Stagehands tighten the tilt of a light with this grip, bare-handed and often in the dark.

- It turns an M8 × 30 hexagon bolt with a head 13 mm across flats and 5.3 mm high.
- It bears on a steel washer of 16 mm outside diameter. Taking that washer's face as zero, the nut's thread lies from 11.5 to 19.8 mm behind it and must be filled.
- The washer lies on a steel strip 25 mm wide; fingers need room above the strip.
- Normal torque is 2 N m, which pulls 1,250 N in the bolt. It must survive 3 N m.
- Indoor use, with knocks in transport.
- Two per light, 20,000 a year.

A hand should reach 2 N m without strain. Across 50 mm that takes 40 N on each of two opposite lobes, so the grip has four lobes on a 25 mm radius.

It is injection moulded in PA6-GF30 over the bolt. The hexagon head, buried in a solid core of 10.5 mm radius, carries the torque. The bolt's head seats 8.5 mm above the washer, so 21.5 mm of shank stands out and passes right through the nut.

The clamp force runs through the plastic under the head: 1,250 N on about 96 mm² is 13 MPa, and 20 MPa at 3 N m.

A 16 mm hub lifts the lobes 6 mm off the washer for the fingers. The lobes are hollow from behind inside a 1.8 mm rim, which avoids thick sections that would sink. Sides have 1 degree of draft, and the domed front has a rounded edge.

The model, in CadQuery:

```python
"""Knob."""

from math import cos, radians
import cadquery as cq

DRAFT = 1  # degrees, on the sides along the pull
WALL = 2.5
KNOB_R, KNOB_ROOT_R, KNOB_SCOOP_R, KNOB_T, KNOB_DOME_R, KNOB_RIM, HUB_D, HUB_L = 25, 12, 14.5, 10.5, 95, 1.8, 16, 6
BOLT_L, BOLT_Z = 30, HUB_L + WALL


def knob_outline(inset):  # scoops on the axes; the workplane turns them between the lobes
    return (
        cq.Sketch()
        .circle(KNOB_R - inset)
        .parray(KNOB_ROOT_R + KNOB_SCOOP_R, 0, 360, 4)
        .circle(KNOB_SCOOP_R + inset, mode="s")
        .reset()
        .vertices()
        .fillet(2 - inset / 2)
        .reset()
    )


def lobe_plane():
    return cq.Workplane("XY").transformed(rotate=(0, 0, 45), offset=(0, 0, HUB_L))


def knob_lobes():
    dome = (
        cq.Workplane("XY")
        .sphere(KNOB_DOME_R)
        .rotate((0, 0, 0), (0, 1, 0), 90)
        .translate((0, 0, HUB_L + KNOB_T - 0.1 - KNOB_DOME_R))
    )
    return (
        lobe_plane()
        .placeSketch(knob_outline(0))
        .extrude(KNOB_T, taper=DRAFT)
        .intersect(dome)
        .faces("%SPHERE")
        .edges()
        .fillet(0.8)
    )


def knob_hub():
    return cq.Workplane("XY").circle(HUB_D / 2).extrude(HUB_L, taper=-DRAFT)


def knob_pockets():  # the lobes are hollow from behind, inside a narrow rim
    outline = knob_outline(KNOB_RIM).circle(KNOB_ROOT_R - 1.5, mode="s")
    return lobe_plane().placeSketch(outline).extrude(KNOB_T - 2 * WALL, taper=DRAFT)


def make_knob_bolt():
    head = cq.Workplane("XY").polygon(6, 13 / cos(radians(30))).extrude(5.3)
    rod = cq.Workplane("XY").circle(8 / 2).extrude(-BOLT_L)
    return head.union(rod)


result = (
    knob_lobes()
    .union(knob_hub())
    .cut(knob_pockets())
    .cut(make_knob_bolt().translate((0, 0, BOLT_Z)))
)
```
